When a breaker's contacts part, the arc must leave the fixed contact quickly and move under a stack of steel plates that splits it. This part leads the arc's foot there.

- Datum: the fixed contact's outer edge, on the face of the copper strap that carries it. The contact is 6 mm wide and 2 high.
- The strap is 24 mm wide. Screw heads begin 15.2 mm from the datum.
- The plates reach 10.5 mm out from the datum; the lowest lies 3.75 mm above the strap.
- It must conduct to the strap and stay on through short circuits of 22 kA.
- Brief arc heat; no moving contact touches it.
- 18,000 a year.

The arc follows metal that begins where the contact ends, so the runner starts 6 mm wide, the same as the contact. Over the next 6 mm it widens to 16, then runs straight to a length of 12. Set close to the contact, it reaches past the plates' far edge and stops short of the screw heads.

I make it of mild steel, which is magnetic and draws the arc along, and which stands the arc's heat better than bare copper. At 1.5 mm thick it lies 0.5 below the contact's top and leaves 2.25 mm under the lowest plate.

Brazing its whole underside to the strap gives a joint that conducts and cannot rattle loose. Nickel plating helps the braze wet the steel. The flat outline is blanked in one stroke, with rounded corners.

The part in CadQuery (millimetres):

```python
"""Arc runner. It leads the arc's root off the fixed contact and under the plates.
Its narrow end lies at y = 0, which is set 0.3 mm out from the contact's edge; its underside, z = 0, lies on the strap."""

import cadquery as cq

RUNNER_L = 12
RUNNER_W = 16
PLATE_T = 1.5
ARM_T = 6

runner = (
    cq.Workplane("XY")
    .polyline([
        (ARM_T / 2, 0),
        (RUNNER_W / 2, RUNNER_L / 2),
        (RUNNER_W / 2, RUNNER_L),
        (-RUNNER_W / 2, RUNNER_L),
        (-RUNNER_W / 2, RUNNER_L / 2),
        (-ARM_T / 2, 0),
    ])
    .close()
    .extrude(PLATE_T)
    .edges("|Z and (not <Y)")
    .fillet(2)
    .edges("|Z and <Y")
    .fillet(1)
)

result = runner
```
